- The gown of a white waiter figure: it hides the chassis from near the floor to the waist, and bears little but itself.
- Datum: the floor under the upright axis, in mm.
- It stands at z = 25 on two steel arcs, radius 206 to 226, with M5 screw holes at radius 214, at 0 and ±46 degrees from each side.
- Its top enters a torso with a 136.6 bore, whose rim is at z = 1,020. Inside is a fixed plate, 125 across, z = 1,026 to 1,038. Three 8 mm sleeves cross between them at z = 1,032.
- Wheels reach 214 from the axis; castors swivel near the floor.
- Sensor hood in front, 84 wide, up to z = 90. Switch panel behind, 84 wide, its controls up to z = 60.
- A battery, 170 × 75, leaves backward from z = 133. A cover, 240 × 270 from z = 120, closes its way out; four M4 screws hold it, in 5 mm inserts in the skirt, 110 either side of the middle at z = 160 and 350. A speaker sits in front at z = 907. A 22 mm stop button belongs at hand height.
- Under 600 wide. Damp, warm rooms. 150 a year.

A metre-high hollow shape without seams, 150 times a year, suits rotational moulding. It is moulded closed in PA6, 4.5 mm thick, then routed open and painted white.

The bell is 500 mm across near the hem and narrows to a 135 mm spigot. At the bottom the floor is routed out to 205 mm radius, with scallops for wheels and castors. The remaining lip stands on the steel arcs, with six holes for M5 inserts.

Nylon swells: I reckon on up to 9.5 mm over this height. The spigot is therefore not fixed but slides, with 0.8 mm of play a side at torso and plate. Its three slots, 10 mm wide, run from z = 1,017 to the top, so it can rise 11 mm past the sleeves.

The foot needs the same freedom. 9.5 mm in 1,011 is 0.94%, which moves the screws at radius 214 outward by 2.0 mm; the arcs' round 5.5 mm holes give them 0.25 mm. As drawn, the lip will bow and strain its inserts. I therefore ask the arcs' designer to make the six holes radial slots, 5.5 × 8 mm, with the extra length outward, which gives the screws 2.75 mm. This must be done before the skirt is made. The screws have a locking patch and are drawn up only lightly, so that the lip can slide. The slots still keep the skirt centred.

The opening at the back is 200 × 250 mm, from z = 130. The speaker gets 180 holes of 2.5 mm, and the stop button a 22.3 mm hole at z = 720.

CAD program (CadQuery, mm):

```python
"""Skirt."""

import math
import cadquery as cq

SIDES = (1, -1)  # left, right
INSERT_D = 5


def pairs(*points):
    """Each point on the left, and its mirror image on the right."""
    return [(i * x, y) for x, y in points for i in SIDES]


def polar(radius, angle):
    return radius * math.cos(math.radians(angle)), radius * math.sin(math.radians(angle))


FLOOR_GAP, BAND_R, BAND_TOP, HEM_DROP, SKIRT_EDGE = 25, 229, (240, 95), 12, 7
BELL = [(250, 112), (244, 200), (236, 300), (227, 400), (216, 500), (201, 600), (181, 700), (156, 800), (122, 900), (75, 1000)]  # radius, z
SKIRT_WALL, SKIRT_MOUTH_R = 4.5, 205
SPIGOT_R, SPIGOT_TOP, SPIGOT_BLEND = 67.5, 1036, 10  # inside the torso
GRILLE_Z, GRILLE_HOLE = 907, 2.5
GRILLE_RINGS = [(7, 6), (14, 12), (21, 18), (29, 36), (37, 36), (45, 36), (53, 36)]  # radius, holes
BLOCK_W = 84
BLOCK_Z = (28, 90)
PANEL_W = 84
FRONT_NOTCH, REAR_NOTCH = (BLOCK_W + 2, BLOCK_Z[1] + 1), (PANEL_W + 2, 84)  # width, top
SKIRT_SCREW_R, SKIRT_SCREW_ANGLES, SKIRT_INSERT_D = 214, (-46, 0, 46), 7  # radius when dry; swelling carries the screws outward
HATCH_W = 240
HATCH_Z = (120, 390)
HATCH_LAP = (20, 10)
HATCH_R = 12
HATCH_SCREW_X = 110
HATCH_SCREW_Z = (160, 350)
STOP_ANGLE = 44
STOP_Z = 720
STOP_HOLE = 22.3
WAIST_R = 72
SLIP = 0.8  # radial play of the spigot in the torso and round the plate; both bores are routed to size
WAIST_FLOAT, SPIGOT_SLOT = 11, 10  # the skirt is routed dry; its spigot can slide so far up in the torso as the nylon swells with damp and warmth
AXLE_Y = 50
PIVOT_X = 60
CASTOR_Y = 160
CASTORS = pairs((66, -CASTOR_Y), (PIVOT_X, CASTOR_Y))  # as far out as the band allows
SCALLOP_R = 48.5
WHEEL_SCALLOP = (149, AXLE_Y + 29)
SCALLOPS = pairs(CASTORS[0], WHEEL_SCALLOP, (PIVOT_X, CASTOR_Y + 2))  # a rear castor moves back as it rises
WAIST_PLATE = (125, 12)
WAIST_SCREW_Z = 1032
WAIST_SCREW_ANGLES = (90, 210, 330)
WAIST_SLEEVE = (8, 10)  # diameter, length: three of them carry the torso, through the slots in the skirt's spigot
SPIGOT_SLOT_Z = WAIST_SCREW_Z - WAIST_SLEEVE[0] / 2 - WAIST_FLOAT
SPIGOT_BORE_Z = WAIST_SCREW_Z - WAIST_PLATE[1] / 2 - WAIST_FLOAT - 3

BELL_CURVE = cq.Edge.makeSpline([cq.Vector(r, z) for r, z in BELL])


def rounded_corner(line, before, corner, after, radius):
    """Draw the line on to the corner and round it."""
    back, ahead = (before - corner).normalized(), (after - corner).normalized()
    half = back.getAngle(ahead) / 2
    start = corner + back * (radius / math.tan(half))
    middle = corner + (back + ahead).normalized() * (radius / math.sin(half) - radius)
    end = corner + ahead * (radius / math.tan(half))
    return line.lineTo(start.x, start.y).threePointArc((middle.x, middle.y), (end.x, end.y))


def bell_profile(wall=0.0):
    """The bell's half section (x, z). The wall's free inner side is drawn in straight lengths, a little fuller in the corners"""
    curve, top = BELL_CURVE, SPIGOT_TOP + 2 * wall
    first, last, slope = curve.positionAt(0), curve.positionAt(1), curve.tangentAt(1)
    throat = last + slope * ((SPIGOT_R - last.x) / slope.x)
    hem = first - curve.tangentAt(0) * HEM_DROP
    foot = [cq.Vector(-wall, FLOOR_GAP), cq.Vector(BAND_R, FLOOR_GAP), cq.Vector(*BAND_TOP), hem, first]

    line = cq.Workplane("XZ").moveTo(-wall, FLOOR_GAP)
    for before, corner, after in zip(foot, foot[1:], foot[2:]):
        line = rounded_corner(line, before, corner, after, SKIRT_EDGE + wall / 3)
    line = line.lineTo(first.x, first.y)
    if wall:
        for k in range(1, 21):
            point = curve.positionAt(k / 20)
            line = line.lineTo(point.x, point.y)
    else:
        for k in range(30):
            point = curve.positionAt((k + 1) / 30)
            tangents = [curve.tangentAt(k / 30), curve.tangentAt((k + 1) / 30)]
            line = line.spline([(point.x, point.y)], tangents=[(t.x, t.y) for t in tangents], includeCurrent=True)
    line = rounded_corner(line, last, throat, cq.Vector(SPIGOT_R, top), SPIGOT_BLEND)
    line = line.lineTo(SPIGOT_R, top).lineTo(-wall, top).close()
    return line.offset2D(-wall, "intersection") if wall else line


def bell(wall=0.0):
    """The closed body that the skirt's mould forms; with wall, the room that far inside it."""
    return bell_profile(wall).revolve(360, (0, 0), (0, 1))


def share_at(z):
    """The share of the bell curve's length that lies below that height."""
    low, high = 0.0, 1.0
    for _ in range(40):
        middle = (low + high) / 2
        if BELL_CURVE.positionAt(middle).y < z:
            low = middle
        else:
            high = middle
    return (low + high) / 2


def on_skirt(angle, z):
    """Place and outward normal of the point on the bell that lies at that angle and height."""
    u = share_at(z)
    point, tangent = BELL_CURVE.positionAt(u), BELL_CURVE.tangentAt(u)
    outward = cq.Vector(*polar(1, angle), 0)
    return outward * point.x + cq.Vector(0, 0, z), outward * tangent.y - cq.Vector(0, 0, tangent.x)


def on_back(x, z):
    """The same for the point on the skirt's back that lies at x and z."""
    return on_skirt(math.degrees(math.acos(x / on_skirt(0, z)[0].x)), z)


GRILLE_SHARE = share_at(GRILLE_Z)


def on_bell(across, up):
    """Place and outward normal of the point so far across and up the skirt's face from the middle of the grille."""
    u = GRILLE_SHARE + up / BELL_CURVE.Length()
    point, tangent = BELL_CURVE.positionAt(u), BELL_CURVE.tangentAt(u)
    outward = cq.Vector(math.sin(across / point.x), -math.cos(across / point.x), 0)
    return outward * point.x + cq.Vector(0, 0, point.y), outward * tangent.y - cq.Vector(0, 0, tangent.x)


def grille():
    return [on_bell(*polar(radius, 360 * k / count)) for radius, count in GRILLE_RINGS for k in range(count)]


def rod(at, way, d, length):
    return cq.Solid.makeCylinder(d / 2, length, at, way)


SKIRT_SCREWS = [polar(SKIRT_SCREW_R, turn + angle) for turn in (0, 180) for angle in SKIRT_SCREW_ANGLES]
HATCH_SCREWS = [on_back(i * HATCH_SCREW_X, z) for z in HATCH_SCREW_Z for i in SIDES]
STOP = on_skirt(STOP_ANGLE, STOP_Z)
HATCH_MIDDLE, HATCH = sum(HATCH_Z) / 2, (HATCH_W, HATCH_Z[1] - HATCH_Z[0])
HATCH_OPENING = [size - 2 * lap for size, lap in zip(HATCH, HATCH_LAP)]

skirt = bell().cut(bell(SKIRT_WALL))
skirt = skirt.cut(cq.Workplane("XY").circle(SKIRT_MOUTH_R).extrude(2 * FLOOR_GAP))
skirt = skirt.cut(cq.Workplane("XY").pushPoints(SCALLOPS).circle(SCALLOP_R).extrude(2 * FLOOR_GAP))
for (width, top), y in ((FRONT_NOTCH, -300), (REAR_NOTCH, 0)):
    skirt = skirt.cut(cq.Workplane("XY", origin=(0, y, 0)).box(width, 300, top, centered=(True, False, False)))
skirt = skirt.cut(
    cq.Workplane("XY", origin=(0, 0, FLOOR_GAP - 1)).pushPoints(SKIRT_SCREWS).circle(SKIRT_INSERT_D / 2).extrude(SKIRT_WALL + 2)
)
skirt = skirt.cut(
    cq.Workplane("XY", origin=(0, 0, SPIGOT_BORE_Z)).circle(WAIST_PLATE[0] / 2 + SLIP).extrude(SPIGOT_TOP - SPIGOT_BORE_Z)
)
slot = cq.Workplane("XY", origin=(0, 0, SPIGOT_SLOT_Z)).box(
    WAIST_R, SPIGOT_SLOT, SPIGOT_TOP - SPIGOT_SLOT_Z, centered=(False, True, False)
)
for angle in WAIST_SCREW_ANGLES:
    skirt = skirt.cut(slot.rotate((0, 0, 0), (0, 0, 1), angle))
skirt = skirt.cut(cq.Workplane(obj=rod(STOP[0] + STOP[1], STOP[1] * -1, STOP_HOLE, SKIRT_WALL + 3)))  # for a 22 mm button, IEC 60947-5-1
skirt = skirt.cut(
    cq.Compound.makeCompound([rod(point + normal * 2, normal * -1, GRILLE_HOLE, SKIRT_WALL + 4) for point, normal in grille()])
)
skirt = skirt.cut(
    cq.Workplane("XZ", origin=(0, 0, HATCH_MIDDLE)).rect(*HATCH_OPENING).extrude(-300).edges("|Y").fillet(HATCH_R)
)
skirt = skirt.cut(
    cq.Compound.makeCompound([rod(point + normal, normal * -1, INSERT_D, SKIRT_WALL + 3) for point, normal in HATCH_SCREWS])
)

result = skirt
```
